- The rim of a belt guard: it closes the space round a large pulley, between two flat guard plates that are welded to its edges in stitches, not all round.
- Datum: the pulley's axis. z runs along it, x points toward the motor. The axis climbs toward +z at 42° to the floor, and x points upward too.
- Pulley: 204 mm outside diameter, from z = -148 to -176. The head of its end bolt reaches z = -182.
- Two side plates of the drive support stand with their inner faces at y = ±110. An M5 screw comes through each at x = 82, z = -165.5, from outside.
- A cross plate begins at x = 95.
- The guard slides in from the -x side and must come off for belt changes.
- No load but knocks. Wash water must run out. 300 a year.

Between the pulley's 102 mm radius and side plates at 110 mm there are only 8 mm, so the guard must be thin. A 1.5 mm strip of 304, rolled to a U of 109.7 mm outside radius, leaves 6 mm to the pulley and 0.3 mm to each side plate. The straight legs run up to x = 95 and stop at the cross plate.

The strip is 41 mm wide, from z = -145 to -186. That gives 3 mm above the pulley and nearly 4 below the bolt's head. Wash water gathers at the lowest spot, the middle of the bow on the z = -186 edge, and runs out between the weld's stitches; none may sit on that spot.

The screws come from outside, and nobody can hold a nut inside a closed guard. Each leg therefore has a 6.4 mm hole for an M5 clinch nut. The holes are cut by laser in the flat, before the strip is rolled. The band is painted dark brown.

The part in FreeCAD (millimetres):

```python
"""Guard band. z = 0 here is its upper edge, z = -145 in the brief; x and y are the brief's."""

import FreeCAD as App
import Part
from FreeCAD import Vector

PLATE = 5
SHEET = 1.5
CLINCH_HOLE = 6.4
BRACKET_W = 220
BRACKET_X = 100
GUARD_W = 41
GUARD_SCREW_X = 82
GUARD_R = BRACKET_W / 2 - 0.3
GUARD_TOP = BRACKET_X - PLATE

inner_r = GUARD_R - SHEET

profile = Part.Wire([
    Part.LineSegment(Vector(GUARD_TOP, GUARD_R, 0), Vector(0, GUARD_R, 0)).toShape(),
    Part.Arc(Vector(0, GUARD_R, 0), Vector(-GUARD_R, 0, 0), Vector(0, -GUARD_R, 0)).toShape(),
    Part.LineSegment(Vector(0, -GUARD_R, 0), Vector(GUARD_TOP, -GUARD_R, 0)).toShape(),
    Part.LineSegment(Vector(GUARD_TOP, -GUARD_R, 0), Vector(GUARD_TOP, -inner_r, 0)).toShape(),
    Part.LineSegment(Vector(GUARD_TOP, -inner_r, 0), Vector(0, -inner_r, 0)).toShape(),
    Part.Arc(Vector(0, -inner_r, 0), Vector(-inner_r, 0, 0), Vector(0, inner_r, 0)).toShape(),
    Part.LineSegment(Vector(0, inner_r, 0), Vector(GUARD_TOP, inner_r, 0)).toShape(),
    Part.LineSegment(Vector(GUARD_TOP, inner_r, 0), Vector(GUARD_TOP, GUARD_R, 0)).toShape(),
])
band = Part.Face(profile).extrude(Vector(0, 0, -GUARD_W))

# M5 clinch nuts
clinch_holes = Part.makeCylinder(
    CLINCH_HOLE / 2,
    2 * BRACKET_W,
    Vector(GUARD_SCREW_X, -BRACKET_W, -GUARD_W / 2),
    Vector(0, 1, 0),
)

result = band.cut(clinch_holes)
Part.show(result)
```
